Our withdrawable breaker, up to 150 kg, rolls on two flat rails. It has four wheels, and on uneven rails two of them may carry everything, 740 N each. They roll 200 mm at a time at walking pace or slower, and longer ways only when the breaker is taken out. We need 4,000 wheels a year.

Take the chassis wall's outer face as datum and count outward. A 2 mm shim lies on it. The fixed axle is 15.94 mm in diameter up to 20.7 mm, where its head begins, 24 mm across and 3 mm thick. The axle's centre is 18 mm above the rail. The rail's inner edge is at 8.5 mm, and beside it 6 mm of depth is free below the rail's top. The cubicle's post begins at 32.5 mm. The wheel has to keep the breaker on the rails sideways, and nothing on the axle should be able to catch the post.

The axle's height fixes the tread at 36 mm. For guidance I add a flange of 44 mm on the chassis side, which reaches 4 mm below the rail's top. It is 4 mm thick and slopes into the tread over another millimetre, so it stays 1 mm off the rail's edge.

The bore is 16 mm and runs straight on the axle. At 740 N over 16 x 18 mm the pressure is 2.6 MPa, so slow rolling needs no bearing. The hub is 18 mm long, which leaves 0.7 mm of play between shim and axle head.

The wheel is 25 mm wide, and its outer 7 mm are recessed to 27 mm in diameter. The axle's head sinks into that recess, so only the wheel's smooth face looks toward the post, 5 mm away.

I turn it from free-cutting steel bar, with tread and bore in one holding so that they run true, and zinc plate it.

The model, in FreeCAD:

```python
"""Wheel. z = 0 is its face on the chassis side, nominally 2.5 mm outward of the chassis wall's outer face; z runs outward."""

import FreeCAD as App
import Part
from FreeCAD import Vector

WHEEL_Z = 22
WHEEL_W = 25
TREAD_D = 36


def turn(profile):
    """Revolves corners (radius, place along the axis) about the z axis."""
    points = [Vector(r, 0, z) for r, z in profile]
    face = Part.Face(Part.makePolygon(points + points[:1]))
    return face.revolve(Vector(0, 0, 0), Vector(0, 0, 1), 360)


def round_rim(shape, radius, z, size):
    """Rounds the circular edge of that radius at height z."""
    edges = [
        e for e in shape.Edges
        if isinstance(e.Curve, Part.Circle)
        and abs(e.Curve.Radius - radius) < 1e-4
        and abs(e.Curve.Center.z - z) < 1e-4
    ]
    return shape.makeFillet(size, edges)


def make_wheel():
    tread = TREAD_D / 2
    wheel = turn([
        (8, 0),
        (WHEEL_Z, 0),
        (WHEEL_Z, 4),
        (tread, 5),
        (tread, WHEEL_W - 2),
        (tread - 2, WHEEL_W),
        (13.5, WHEEL_W),
        (13.5, WHEEL_W - 7),
        (8, WHEEL_W - 7),
    ])
    wheel = round_rim(wheel, WHEEL_Z, 0, 0.8)
    wheel = round_rim(wheel, WHEEL_Z, 4, 1)
    return wheel


result = make_wheel()
Part.show(result)
```
